Eight of these carry the body of a small robot on its two axles, as springs and as fastenings.

- Each joins two level plates, 1.5 mm thick with faces 8.5 mm apart, through 9 mm holes on one vertical line (the datum). It must go in by hand and hold without further parts.
- Static load: 11.4 N over eight, 1.4 N each.
- Stiffness: at most 2.3 N/mm, so that 1.2 kg on eight bounces below 20 Hz.
- Travel: 1.5 mm down from the free height, then a soft stop; the axle also rolls 1.8°.
- Nearest neighbours: the next ball's axis at 24 mm, a standoff's side at 11.9 mm. Below the lower plate 6 mm is free, above the upper one 4 mm.
- Indoor use, years under load.
- 16,000 a year.

Years under a steady load call for a rubber that sets little, so I take silicone, 50 Shore A, pressed round a mandrel.

A solid plug in this gap would be far too stiff. A hollow ball bends its wall instead: 18 mm across, with a wall of 1.0 mm at the belly. I estimate 2 N/mm, to be tested. The static load then takes about 0.7 mm.

Each end has a neck of 9.5 mm, squeezed by its 9 mm hole, and a 14 mm flange, 2 mm thick, that laps the plate by 2.5 mm all round. The flange is bevelled and the 7 mm bore runs right through, so it folds inwards and pulls through like a button. The same bore lets the mandrel out.

For the stop, both necks run on inside the ball as rims. They stand 1.5 mm apart and meet at the end of the travel, so rubber lands on rubber.

The model, in CadQuery:

```python
"""Damping ball."""

import cadquery as cq

SHEET = 1.5
BALL_GAP = 8.5
BALL_D = 18
BALL_HOLE = 9
BALL_NECK = BALL_HOLE + 0.5  # squeezed in its hole
BALL_BORE = 7
BALL_WALL = 1.0  # 2 N/mm in 50 Shore A: the loaded body bounces at 18 Hz, under the brief's 20 Hz
BALL_SEAT = 12
BALL_RIM = 10  # the necks run on inside as two rims, which meet after BOUNCE: a rubber stop of 16 N/mm a ball
BALL_FLANGE = 14
FLANGE_T = 2
BOUNCE = 1.5
gap = BALL_GAP
flange_d = BALL_FLANGE

belly, neck, top = gap / 2, gap / 2 + SHEET, gap / 2 + SHEET + FLANGE_T
hollow, inside = BALL_SEAT / 2 - BALL_WALL / 3, belly - BALL_WALL

result = (
    cq.Workplane("XZ")
    .moveTo(BALL_SEAT / 2, -belly)
    .threePointArc((BALL_D / 2, 0), (BALL_SEAT / 2, belly))
    .lineTo(BALL_NECK / 2, belly)
    .lineTo(BALL_NECK / 2, neck)
    .lineTo(flange_d / 2, neck)
    .lineTo(flange_d / 2, top - 0.8)
    .lineTo(BALL_HOLE / 2, top)
    .lineTo(BALL_BORE / 2, top)
    .lineTo(BALL_BORE / 2, BOUNCE / 2)
    .lineTo(BALL_RIM / 2, BOUNCE / 2)
    .lineTo(hollow, inside)
    .threePointArc((BALL_D / 2 - BALL_WALL, 0), (hollow, -inside))
    .lineTo(BALL_RIM / 2, -BOUNCE / 2)
    .lineTo(BALL_BORE / 2, -BOUNCE / 2)
    .lineTo(BALL_BORE / 2, -top)
    .lineTo(BALL_HOLE / 2, -top)
    .lineTo(flange_d / 2, -(top - 0.8))
    .lineTo(flange_d / 2, -neck)
    .lineTo(BALL_NECK / 2, -neck)
    .lineTo(BALL_NECK / 2, -belly)
    .close()
    .revolve(360, (0, 0, 0), (0, 1, 0))
)
```
